Each wheel of a 110 kg patrol robot hangs on a swinging arm. This part is the arm's outer side and carries the wheel's bearing unit.

- Datum: the pivot axis, where a steel tube 24 mm across passes through and is joined to the part.
- Wheel axis: 124 mm out, 23 mm up. A bearing housing sits on the outside and a reducer or cap on the inside. Each has a 50 mm register 4 mm long, and they share four M6 screws on a 70 mm circle, at 45°. The housing's flange is 88 mm across.
- Damper bolt: M8, 62 mm out, 17 mm up. It also passes through a second arm side, 42 mm inboard.
- A frame tube's face lies 21 mm behind the pivot; a weld bead stands 2 mm off it.
- Swing: 5.5° down, 11.5° up.
- Kerb blow: 2.8 kN upward, 117 mm outboard of the part.
- 600 a year, the same for all corners.

The kerb blow acts well outboard, so twist sets the thickness. It is 2,800 N × 117 mm = 328 N·m. At the damper bolt about 57 mm of width remains beside the hole, and 10 mm of S355 sees roughly 190 MPa in shear, against about 205 MPa at yield. An 8 mm plate would reach 290 MPa. Nearer the pivot the second arm side shares the twist; how much is to be load-tested.

Ten millimetres also holds both 4 mm registers in one 50 mm bore. The outline is cut by laser. Bore and bolt holes are then machined in one set-up, so that housing and reducer line up.

The outline joins a 45 mm radius round the flange to a 19 mm radius at the pivot. Centred on the pivot, that end would touch the weld bead. I set it 1.5 mm forward, which leaves 1.5 mm of air and 5.4 mm of steel behind the tube.

The part in CadQuery (millimetres):

```python
"""Arm plate."""

from math import asin, atan2, cos, degrees, hypot, radians, sin
import cadquery as cq


def polar(r, angle):
    return r * cos(radians(angle)), r * sin(radians(angle))


def ring_of(r, count, start=0):
    return [polar(r, start + 360 * k / count) for k in range(count)]


AXLE_X, WHEEL_R = 300, 158
FLOOR_Z = 135
PIVOT_X = 176
ARM_T = 10
ARM_TUBE = (24, 65)
ARM_AXLE, ARM_EYE = (AXLE_X - PIVOT_X, WHEEL_R - FLOOR_Z), (62, 17)  # from the pivot
ARM_HEEL, ARM_HEEL_R = (1.5, 0), 19  # the plate's round end is set off from the pivot, to clear the weld bead on the frame tube
PILOT_D = 50
FLANGE_D = 88
FLANGE_SCREWS = ring_of(35, 4, 45)
CLEAR = {3: 3.4, 4: 4.5, 5: 5.5, 6: 6.6, 8: 9}


def hull(a, ra, b, rb):
    """Two circles and their common tangents."""
    way, splay = degrees(atan2(b[1] - a[1], b[0] - a[0])), degrees(asin((rb - ra) / hypot(b[0] - a[0], b[1] - a[1])))
    left, right = 90 + splay, -90 - splay

    def on(centre, r, angle):
        x, y = polar(r, way + angle)
        return centre[0] + x, centre[1] + y

    return (
        cq.Workplane("XY")
        .moveTo(*on(a, ra, right))
        .lineTo(*on(b, rb, right))
        .threePointArc(on(b, rb, 0), on(b, rb, left))
        .lineTo(*on(a, ra, left))
        .threePointArc(on(a, ra, 180), on(a, ra, right))
        .close()
    )


def arm_screws():
    return [(ARM_AXLE[0] + x, ARM_AXLE[1] + y) for x, y in FLANGE_SCREWS]


plate = hull(ARM_HEEL, ARM_HEEL_R, ARM_AXLE, FLANGE_D / 2 + 1).extrude(ARM_T / 2, both=True)
for points, d in (([(0, 0)], ARM_TUBE[0] + 0.2), ([ARM_AXLE], PILOT_D), ([ARM_EYE], 8.2), (arm_screws(), CLEAR[6])):
    plate = plate.faces(">Z").workplane(origin=(0, 0, 0)).pushPoints(points).hole(d)

result = plate
```
